- One of two upright plates that tie a drone's rear leg and pusher motor to its middle frame. 200 a year.
- Datum: y aft of the aircraft's middle, z above the ground. The plate stands 28.5 mm from the centreline.
- Front end on the middle frame's face, y 43.5. Rear end on the motor's firewall, y 429.
- Bonds inside the shells. Outer faces: belly z 137 at the front, 162 at y 300, 179 at the rear; back z 252 at y 300, 221 at the rear. Allow 1.1 mm for sheet and glue.
- An equipment tray's underside lies at z 205, y 76 to 140. A hatch above ends at y 152; the frame glued under the back round its opening reaches y 160.
- A cross-frame 3 mm thick crosses at y 244 and keeps everything above z 215.
- Loads on the pair: 102 N up at the leg's foot, y 322; 50 N forwards from the motor.

Loads act in the plate's own plane, which suits a flat web: 3 mm plywood, laser-cut, its edge following both shells.

Forward of y 142 the top drops to z 205, so the tray rests on it. It then rises past the hatch's end and meets the back from y 164. A 3.2 mm slot from z 215 upwards half-laps the cross-frame.

Four windows remove material the loads do not need. The rear three keep a rim of about 11 mm along the shells for bonding and have 8 mm corner radii. Solid posts remain at the cross-frame and at y 320 to 332.

At the front window, 70 × 34 mm, the leg's load has its longest lever. The window leaves 13 mm of plywood above it. With half the leg's load, 51 N acting 230 mm behind the window's middle, bending and shear together give about 17 MPa there.

CAD program (CadQuery, mm):

```python
"""Tail keel. Carries the rear leg and the firewall forward to the mid bulkhead.

The plate is drawn about x = 0, its own middle plane, which stands 28.5 from the aircraft's centreline; y and z are the aircraft's.
"""

import math
import cadquery as cq

UP, DOWN = 1, -1
GLUE = 0.1
PLY = 3
ROOT_X = 270
TIP_X = 1245
ROOT_LE, ROOT_TE, TIP_LE, TIP_TE = -261, 207, 317, 551
CHORD_Z, INCIDENCE, DIHEDRAL = 218, 3, 1
FOIL_TOP, FOIL_BOTTOM = (0.15, 0.17, 0.11, 0.09), (0.12, 0.08, 0.11, 0.14)  # shape weights of a reflexed 10% aerofoil
BODY_WALL = 1.0
BODY_ROWS = (
    (0, -560, 560, 0.5, 150, 193, 163, 82, 242, 244, 129, 67),
    (26, -548, 520, 0.5, 137, 182, 161, 91, 234, 232, 138, 67),
    (50, -531, 330, 0.5, 131, 153, 160, 109, 216, 199, 173, 95),
    (73, -496, 262, 0.5, 131, 123, 147, 111, 184, 152, 170, 106),
    (96, -407, 215, 0.6, 143, 97, 120, 99, 143, 100, 128, 89),
    (124, -360, 185, 0.8, 139, 78, 93, 85, 101, 55, 78, 65),
    (168, -323, 176, 1.0, 108, 71, 75, 75, 71, 36, 49, 49),
)
NOSE_Y, DROOP, DROOP_FROM, TAIL_Y = -558, 40, -270, 432
MID_FRAME = 42
REAR_FRAME = 244
KEEL_X, KEEL_RISE, KEEL_RIM = 28.5, 164, 12
LAP_Z = 215
TRAY_Z = 208
SHOE = (-22, 22, 256, 330)
FIREWALL_T = 3.04


def wing_row(x):
    """The wing's section at x, in the form of BODY_ROWS."""
    out = (abs(x) - ROOT_X) / (TIP_X - ROOT_X)
    nose, tail = ROOT_LE + out * (TIP_LE - ROOT_LE), ROOT_TE + out * (TIP_TE - ROOT_TE)
    return (x, nose, tail, 1, *(w * (tail - nose) for w in FOIL_TOP + FOIL_BOTTOM))


NET = ((-BODY_ROWS[1][0], *BODY_ROWS[1][1:]), *BODY_ROWS, *(wing_row(ROOT_X + step) for step in (-50, 0, 50)))
SPANS = len(NET) - 3


def faired(s, column):
    """One column of the body's rows as a cubic B-spline, from the middle (s = 0) to the root (s = SPANS)."""
    k = min(int(s), SPANS - 1)
    t = s - k
    a, b, c, d = (row[column] for row in NET[k : k + 4])
    return (a * (1 - t) ** 3 + b * (3 * t**3 - 6 * t * t + 4) + c * (1 + 3 * t * (1 + t - t * t)) + d * t**3) / 6


def body_row(x):
    s = abs(x) / ROOT_X * SPANS
    for _ in range(5):
        here = faired(s, 0)
        s += (abs(x) - here) * 1e-4 / (faired(s + 1e-4, 0) - here)
    return (x, *(faired(s, column) for column in range(1, 12)))


def parting(x, y):
    """Height of the seam between back and belly: the wing's chord plane, drooped at the nose."""
    droop = DROOP * max((y - DROOP_FROM) / (NOSE_Y - DROOP_FROM), 0) ** 2
    rise = math.tan(math.radians(DIHEDRAL)) * (x * x + ROOT_X**2) / (2 * ROOT_X)
    return CHORD_Z - math.tan(math.radians(INCIDENCE)) * y + rise - droop


BODY = (body_row, parting)
IN_BODY = BODY_WALL + GLUE


def outside(form, side, x, t):
    """A point of the outer surface; t runs from 0 at the nose to pi / 2 at the tail."""
    row = form[0](x)
    fall = max(math.cos(t), 0)
    u = 1 - fall ** (1 / row[3])
    a, b, c, d = row[4:8] if side == UP else row[8:12]
    weight = a * (1 - u) ** 3 + 3 * u * (1 - u) * (b * (1 - u) + c * u) + d * u**3
    y = row[1] + u * (row[2] - row[1])
    return cq.Vector(x, y, form[1](x, y) + side * weight * math.sqrt(u) * fall)


def normal(form, side, x, t):
    across = outside(form, side, x + 0.01, t) - outside(form, side, x - 0.01, t)
    along = outside(form, side, x, min(t + 1e-4, math.pi / 2)) - outside(form, side, x, max(t - 1e-4, 0))
    return across.cross(along).normalized() * side


def under(form, side, x, t, depth):
    """The point that lies depth inside the surface."""
    return outside(form, side, x, t) - normal(form, side, x, t) * depth


def chord_angle(form, x, y):
    _, nose, tail, sharp = form[0](x)[:4]
    return math.acos(min(max((tail - y) / (tail - nose), 0), 1) ** sharp)


def height(form, side, x, y, depth=0):
    """z of the surface that lies depth inside the skin, over the place x, y."""
    a, b = x, y
    for _ in range(4 if depth else 1):
        p = under(form, side, a, chord_angle(form, a, b), depth)
        a, b = a + x - p.x, b + y - p.y
    return p.z


def steps(a, b, count, bunch=1):
    return [a + (b - a) * (k / count) ** bunch for k in range(count + 1)]


def rib_outline(form, faces, y0, y1, top, bottom):
    """A fore-and-aft plate's outline that stays inside the skins at each of its faces."""
    ys = steps(y0, y1, 24, 1.6)
    upper = [(y, min(height(form, UP, x, y, top) for x in faces)) for y in ys]
    lower = [(y, max(height(form, DOWN, x, y, bottom) for x in faces)) for y in ys]
    knots = list(range(len(ys)))
    return (
        cq.Workplane("YZ")
        .spline(lower, parameters=knots)
        .lineTo(*upper[-1])
        .spline(upper[::-1], parameters=knots)
        .close()
    )


faces, sill = (KEEL_X - PLY / 2, KEEL_X + PLY / 2), TRAY_Z - PLY

keel = rib_outline(BODY, faces, MID_FRAME + PLY / 2, TAIL_Y - FIREWALL_T - GLUE, IN_BODY, IN_BODY).extrude(PLY / 2, both=True)

# under tray and hatch
keel = keel.cut(
    cq.Workplane("YZ")
    .polyline([(0, sill), (KEEL_RISE - 22, sill), (KEEL_RISE, sill + 45), (KEEL_RISE, 320), (0, 320)])
    .close()
    .extrude(PLY, both=True)
)
keel = keel.cut(cq.Workplane("YZ").center(REAR_FRAME, LAP_Z + 40).rect(PLY + 0.2, 80).extrude(PLY, both=True))
keel = keel.cut(cq.Workplane("YZ").center(92, 175).rect(70, 34).extrude(PLY, both=True).edges("|X").fillet(10))

for y0, y1 in ((KEEL_RISE + 14, REAR_FRAME - 12), (REAR_FRAME + 12, SHOE[3] - 10), (SHOE[3] + 2, TAIL_Y - 18)):
    corners = [
        (y, height(BODY, s, KEEL_X, y) - s * KEEL_RIM)
        for y, s in ((y0, DOWN), (y1, DOWN), (y1, UP), (y0, UP))
    ]
    window = cq.Sketch().polygon(corners + corners[:1]).vertices().fillet(8)
    keel = keel.cut(cq.Workplane("YZ").placeSketch(window).extrude(PLY, both=True))

result = keel
```
